When a saw leaves the timber, its spring-driven guard swings back 150 degrees and has to be caught quietly, thousands of times. One fixed post catches it at both ends of its travel.

- The post carries a metal sleeve 10 mm in diameter and 10 mm long, held between an 11.6 mm face and a 15 mm washer.
- The guard strikes with two straight edges, which reach from 1.5 to about 9 mm from the 11.6 mm face. At rest they stand 10 mm from the sleeve's axis, on one side when shut and on the other when open.
- The blow is at most 0.9 J.
- Gear grease, sawdust and frost reach it.

Design the buffer on the sleeve. It must stay put without glue. Yearly number: 100,000.

Both blows land on the same post from different sides, so the buffer is a plain ring that works whichever way it is turned. It is 20 mm outside, which puts its surface where the edges come to rest, and 10 mm long like the sleeve.

The bore is 9.6 mm. Stretched 4% over the 10 mm sleeve, the ring grips by itself. That leaves about 5 mm of rubber to absorb the blow. If it gives 2 mm, 0.9 J means an average force of 450 N, where a hard stop would see many times that.

I choose nitrile rubber because grease from the gears can reach it. It is compression moulded, and both rims are bevelled 0.5 mm. The section is even, so it cures evenly.

The model, in CadQuery:

```python
"""Guard stop, its axis along z: the washer lies at z = 8, the 11.6 mm face at z = 18."""

import cadquery as cq

STOP_D = 20
STOP_Y = (8, 18)

y0, y1 = STOP_Y

result = (
    cq.Workplane("XY", origin=(0, 0, y0))
    .circle(STOP_D / 2)
    .extrude(y1 - y0)
    .faces("|Z")
    .edges()
    .chamfer(0.5)
    .faces(">Z")
    .workplane()
    .hole(9.6)  # stretched onto its sleeve
)
```
